- Carries a microphone beside a loudspeaker panel, where the panel is quietest.
- Datum: the swivel screw on a lug's rear face; x toward the panel, y forward, z up.
- Lug: M3 thread at the datum; its face reaches out to x -5.5.
- Panel: its side edge is at x 6 and should stop the swivel at 15 degrees each way.
- Microphone: a barrel 10 mm across and 23 mm long, pointing forward. Its sides are closed, so its sound inlet is its open front end; the capsule sits 10 mm inside. The inlet belongs at least 20 mm out from the panel's edge, and from y -3 to 7.
- Cable: 3 mm, leaving downward through a rubber boot with a 4.5 mm neck; its cores run to the barrel's rear.
- Cable tie: 2.5 mm wide and 1 mm thick, drawn round the arm at x -7.7; it needs a way through whatever stands behind the arm.
- Load: 50 N on the microphone, forward or rearward.
- Rain, sun, -20 to 55 °C; 100 a year.

A flat arm, 4 mm thick and 16 mm high, lies behind the lug on one screw. Its square end reaches x 4.1, so its corners touch the panel's edge at 15 degrees.

The barrel lies in a pod centred at x -17.5, which puts the inlet 23.5 mm from the panel, and at y 6, 1 mm inside its limit. For that the pod reaches back to y -23, with the boot's socket beside its rear end; 10 mm farther forward, the inlet would lie at y 16, 9 mm too far. The pod and the microphone's cable take the room in which the loudspeaker's two wires would hang. The wiring's designer is asked to turn each wire round the panel's edge, level with its terminal, and to lead it down behind the panel at x 6 or more, where the holder doesn't reach at any swivel. The pod is open on top by 7.5 mm, less than the barrel's 10 mm, so the barrel cannot lift out. It slides in from the front, and glue holds it there against a forward pull.

Pushed by 50 N, the arm bends at the screw hole: 50 x 17.5 = 875 N mm over 12.6 x 4² / 6 = 34 mm³, or 26 MPa. A web 2.5 mm thick behind the arm lowers that. The part is printed solid in ASA, standing upright, so this stress runs along the layers.

The boot's socket hangs under the web, and a 3.2 mm passage takes the cores from there into the pod.

CAD program (CadQuery, mm):

```python
"""Microphone holder. An arm with a web, a socket for the cable's boot, and the pod that the barrel lies in."""

from math import cos, radians, sin
import cadquery as cq

M3_CLEAR = 3.4
GAP = 0.2
PANEL_X = -7.5
PANEL_W = 108
MIC_X = -67.5
MIC_SWIVEL = 15
MIC_ARM_H = 16
MIC_ARM_T = 4
MIC_ROOT = (PANEL_X - PANEL_W / 2 - MIC_X - MIC_ARM_H / 2 * sin(radians(MIC_SWIVEL))) / cos(radians(MIC_SWIVEL))
POD_X, POD_W, POD_REAR, POD_FRONT, POD_BOTTOM, POD_TOP, POD_WINDOW = -17.5, 16, -23, 6, -4.5, 7.5, 7.5  # the inlet lies at POD_FRONT, and belongs from -3 to 7
WEB_Z, WEB_T = 3.5, 2.5
BARREL_Z, BARREL_D, BARREL_L = 2.6, 10, 23
BOOT_AT = (-6.5, -19.3)
BOOT_Z = -3
BOOT_D = 6.6
BOOT_NECK = 4.6
TIE_X = -7.7
TIE_W = 2.5
TIE_T = 1


def block(x0, x1, y0, y1, z0, z1):
    return cq.Workplane("XY", origin=(x0, y0, z0)).box(x1 - x0, y1 - y0, z1 - z0, centered=False)


def peg(plane, point, d, length):
    """A cylinder that starts at the point and runs along the plane's normal."""
    return cq.Workplane(plane, origin=point).circle(d / 2).extrude(length)


inner, back, (bx, by) = POD_X + POD_W / 2, -MIC_ARM_T, BOOT_AT
web = (
    cq.Workplane("XY", origin=(0, 0, WEB_Z))
    .polyline([(MIC_ROOT, back), (inner, back), (inner, POD_REAR), (bx + 2, POD_REAR)])
    .close()
    .extrude(WEB_T)
)
holder = (
    block(inner, MIC_ROOT, back, 0, -MIC_ARM_H / 2, MIC_ARM_H / 2)
    .union(block(POD_X - POD_W / 2, inner, POD_REAR, POD_FRONT, POD_BOTTOM, POD_TOP))
    .union(web)
    .union(peg("XY", (bx, by, BOOT_Z), BOOT_D + 0.6, WEB_Z + WEB_T - BOOT_Z))
    .cut(block(TIE_X - TIE_W / 2 - GAP, TIE_X + TIE_W / 2 + GAP, back - TIE_T - 0.3, back, BOOT_Z, POD_TOP))
    .cut(peg("XZ", (0, 0, 0), M3_CLEAR, MIC_ARM_T))
    .cut(peg("XZ", (POD_X, POD_FRONT, BARREL_Z), BARREL_D + GAP, BARREL_L))
    .cut(peg("XZ", (POD_X, POD_FRONT, BARREL_Z), 6, POD_FRONT - POD_REAR - 2))
    .cut(block(POD_X - POD_WINDOW / 2, POD_X + POD_WINDOW / 2, POD_FRONT - BARREL_L, POD_FRONT, BARREL_Z, POD_TOP))
    .cut(peg("XY", (bx, by, BOOT_Z), BOOT_NECK, WEB_Z + 1 - BOOT_Z))
    .cut(peg("YZ", (POD_X, by, BARREL_Z), 3.2, bx - POD_X))
)

result = holder
```
